A drive tray must make electrical contact with its bay above and below, and the same piece should back up the tray's vented steel web. Yearly need: 200,000.

Take x from centre, y from the tray face and z from mid-height, in mm. The web's rear face is at y = 18.2, between side walls at x = ±51. It has 42 hexagonal holes, 4.3 across flats at 5.2 pitch, centred on x = 11. Six 1.5 posts come through at x = -39.1, z = ±3.6, and at x = -21.2 and 41, z = ±7, and will clamp the piece.

The frame has eight notches above and eight below, each 5.8 wide, at 10.9 pitch from x = -39.1, running from y = 11 to 18.2. They are open inward to z = ±10.05, through the web as well. Frame faces are at z = ±13.3; bay faces are nominally at ±13.8 and may come as near as ±13.6. The tray slides rearward into the bay, 500 times in its life.

Contact must survive a gap that varies, so the piece has to be a spring. I use 301 stainless spring strip, 0.15 mm thick, blanked and formed in a high-speed progressive die.

The flat back is 101.7 wide and lies on the web. It repeats the hexagons, so it adds no smaller air passage, and has 1.75 holes for the posts.

Sixteen fingers, 5 wide, leave 0.4 each side in their notches. Each crest reaches z = ±14.3, which gives 0.5 of deflection at the nominal bay face and 0.7 at the nearest.

The bay's edge meets the long 16° slope first on the way in. The front side falls at 42° and its tip tucks below the frame's outer face, so it does not catch a hand or the bay. The root radius is 0.6, four times the thickness, and the crest radius is 2. Contact force and the 500 cycles are to be tested.

The part in FreeCAD (millimetres):

```python
"""EMI shield."""

from math import cos, radians, sin, tan

import FreeCAD as App
import Part
from FreeCAD import Vector

BIG_W = 101.6
SHEET, BEND_R = 0.8, 0.8
INNER = BIG_W / 2 + 0.2
HALF = 13.3
BEND_Z = HALF - SHEET - BEND_R
BOX_REAR = 18.2
FOIL, PROUD = 0.15, 1
MID = HALF + PROUD
FINGER_X, FINGER_PITCH, FINGER_COUNT = -39.1, 10.9, 8
FINGERS = [FINGER_X + FINGER_PITCH * i for i in range(FINGER_COUNT)]
FINGER_W = 5
NOTCH_W = 5.8
CREST_Y, CREST_R, ROOT_R, RISE, FALL, TIP_Y = 14, 2, 0.6, 16, 42, 11.5
LEG_Z, SHIELD_HALF = BEND_Z - 2 * SHEET - 0.05, INNER - 0.15
VENT_FLATS, VENT_PITCH, VENT_X, VENT_COUNT = 4.3, 5.2, 11, 11  # hexagons, under 5 across their corners
POSTS, POST_W = (-43, -21.2, 41), 1.6
CHANNEL = 2.7
STAKE_HOLE = 1.75
STAKES = [(x, side * z) for side in (1, -1) for x, z in ((FINGERS[0], CHANNEL + POST_W / 2 + 0.1), (POSTS[1], 7), (POSTS[2], 7))]


def vents():
    """Centres (z, x) of a honeycomb of four rows, alike in the web and the shield."""
    centres = []
    for row in range(4):
        count = VENT_COUNT - row % 2
        z = (row - 1.5) * VENT_PITCH * cos(radians(30))
        centres += [(z, VENT_X + VENT_PITCH * (i - (count - 1) / 2)) for i in range(count)]
    return centres


def polar(centre, radius, angle):
    return centre[0] + radius * cos(radians(angle)), centre[1] + radius * sin(radians(angle))


def line(start, end):
    """Edge between two points (y, z) on the finger's side."""
    return Part.makeLine(Vector(-FINGER_W / 2, *start), Vector(-FINGER_W / 2, *end))


def arc(centre, radius, start, end):
    """Edge about a centre (y, z) on the finger's side, from one angle to another."""
    points = [Vector(-FINGER_W / 2, *polar(centre, radius, a)) for a in (start, (start + end) / 2, end)]
    return Part.Arc(*points).toShape()


def hexagon(z, x):
    """Prism through the foil, with two corners along z."""
    corners = [polar((z, x), VENT_FLATS / cos(radians(30)) / 2, 60 * i) for i in range(7)]
    corners[-1] = corners[0]
    outline = Part.makePolygon([Vector(cx, BOX_REAR, cz) for cz, cx in corners])
    return Part.Face(outline).extrude(Vector(0, FOIL, 0))


y, turn = BOX_REAR + FOIL / 2, radians(RISE + FALL)
r = CREST_R + FOIL / 2
apex = MID - FOIL / 2 - r + r * cos(radians(FALL - RISE) / 2) / cos(turn / 2)
tip = (TIP_Y, apex - (CREST_Y - TIP_Y) * tan(radians(FALL)))

# Centres of the two bends, and the directions in which the rising and falling flats face
rising, falling = 90 - RISE, 90 + FALL
root_r = ROOT_R + FOIL / 2
root = (y - root_r, apex - (y - CREST_Y) * tan(radians(RISE)) - root_r * tan(radians(rising) / 2))
crest = (CREST_Y + r * sin(radians(FALL - RISE) / 2) / cos(turn / 2), MID - FOIL / 2 - r)

profile = Part.Wire([
    line((BOX_REAR + FOIL, LEG_Z), polar(root, ROOT_R + FOIL, 0)),
    arc(root, ROOT_R + FOIL, 0, rising),
    line(polar(root, ROOT_R + FOIL, rising), polar(crest, CREST_R + FOIL, rising)),
    arc(crest, CREST_R + FOIL, rising, falling),
    line(polar(crest, CREST_R + FOIL, falling), polar(tip, FOIL / 2, falling)),
    line(polar(tip, FOIL / 2, falling), polar(tip, -FOIL / 2, falling)),
    line(polar(tip, -FOIL / 2, falling), polar(crest, CREST_R, falling)),
    arc(crest, CREST_R, falling, rising),
    line(polar(crest, CREST_R, rising), polar(root, ROOT_R, rising)),
    arc(root, ROOT_R, rising, 0),
    line(polar(root, ROOT_R, 0), (BOX_REAR, LEG_Z)),
    line((BOX_REAR, LEG_Z), (BOX_REAR + FOIL, LEG_Z)),
])
finger = Part.Face(profile).extrude(Vector(FINGER_W, 0, 0))

# Back: staked flat on the steel web, through which the fingers earth the drive
shield = Part.makeBox(2 * SHIELD_HALF, FOIL, 2 * BEND_Z, Vector(-SHIELD_HALF, BOX_REAR, -BEND_Z))
corners = [e for e in shield.Edges if abs(e.tangentAt(e.FirstParameter).y) > 0.99]
shield = shield.makeFillet(0.5, corners)

# Air holes, stake holes and the fingers' slots
holes = [hexagon(z, x) for z, x in vents()]
holes += [Part.makeCylinder(STAKE_HOLE / 2, FOIL, Vector(x, BOX_REAR, z), Vector(0, 1, 0)) for x, z in STAKES]
holes += [
    Part.makeBox(NOTCH_W, FOIL, MID - LEG_Z, Vector(x - NOTCH_W / 2, BOX_REAR, z))
    for x in FINGERS
    for z in (LEG_Z, -MID)
]
shield = shield.cut(holes)

pair = (finger, finger.mirror(Vector(0, 0, 0), Vector(0, 0, 1)))
placed = [f.translated(Vector(x, 0, 0)) for x in FINGERS for f in pair]

result = shield.fuse(placed).removeSplitter()
Part.show(result)
```
